Under each fork tip of a pallet truck sits a small plastic roller that helps the tip over the edge of a board. Design the pin it turns on.

Take the middle of the roller as datum. The roller is 40 mm wide with a 10.2 mm bore. Two steel lugs, each 4.76 mm thick with a 10 mm hole, stand with their inner faces 20.5 mm to each side. The pin goes in from the side after the lugs are welded, and must come out again to change a worn roller.

The roller carries about 0.3 kN when it rides on a board; allow 1 kN for knocks. It works near the floor, in dust and now and then on a damp patch. Yearly need: 600.

With 1 kN spread over the roller and the lugs 45.8 mm apart at their middles, the bending moment is 500 × 22.9 − 500 × 10 = 6.4 N m. On a 9.94 mm pin that is 67 MPa, so plain C45 will do without hardening. The roller is plastic and turns slowly.

The pin is turned from bar. It is 57.5 mm long, with a groove for a standard 10 mm circlip near each end. The grooves lie just outside the lugs, where the pin isn't bent. Between the clips there is 51.3 mm for 50.5 mm of lugs, so 0.8 mm of play covers the welding. Either clip can come off to drive the pin out.

Zinc plating protects it near the floor. The pin is turned 0.06 mm under 10 to leave room for the plating and still slide through both holes. Both ends have a 0.5 mm chamfer to find them.

The model, in FreeCAD:

```python
"""Entry pin."""

import FreeCAD as App
import Part
from FreeCAD import Vector

T5 = 4.76
PLAY = 0.04  # off the diameter of a pin that turns in a bush
PLATING = 0.02  # more off a pin that is zinc plated in the barrel
ENTRY_W = 40
CIRCLIP = {  # DIN 471: groove, thickness, width, lug, plier hole, gap, grams
    8: (7.6, 0.8, 1.5, 3.2, 1.2, 1.8, 0.24), 10: (9.6, 1, 1.8, 3.3, 1.5, 2.4, 0.43), 12: (11.5, 1, 1.8, 3.3, 1.7, 3.3, 0.5), 14: (13.4, 1, 2.1, 3.5, 1.7, 3.3, 0.65),
    16: (15.2, 1, 2.2, 3.7, 1.7, 3.3, 0.76), 20: (19, 1.2, 2.6, 4, 2, 3.6, 1.3), 25: (23.9, 1.2, 3, 4.4, 2, 4.2, 1.84), 30: (28.6, 1.5, 3.5, 5, 2, 4.2, 3.16)}


def section(*corners):
    """The half section of a turned piece: (diameter, z) round its outline; a third number chamfers that corner."""
    spots, points = [Vector(c[0] / 2, 0, c[1]) for c in corners], []
    for k, corner in enumerate(corners):
        ends = (spots[k - 1], spots[(k + 1) % len(spots)])
        points += [spots[k] + (end - spots[k]).normalize() * corner[2] for end in ends] if len(corner) > 2 else [spots[k]]
    return Part.Face(Part.makePolygon(points + [points[0]]))


def groove(size, z, d=None):
    """The corners of a DIN 471 groove from z up, for a section that runs up the outside."""
    floor, thickness, *_ = CIRCLIP[size]
    return [(d or size, z), (floor, z), (floor, z + thickness + 0.1), (d or size, z + thickness + 0.1)]


def turned(*corners):
    return section(*corners).revolve(Vector(0, 0, 0), Vector(0, 0, 1), 360)


ENTRY_GRIP = ENTRY_W + 1 + 2 * T5 + 0.8
size = 10
grip = ENTRY_GRIP
end = 2
coat = PLATING

d, wide = size - PLAY - coat, CIRCLIP[size][1] + 0.1
half = grip / 2 + wide + end

result = turned((0, -half), (d, -half, 0.5), *groove(size, -grip / 2 - wide, d), *groove(size, grip / 2, d), (d, half, 0.5), (0, half))
Part.show(result)
```
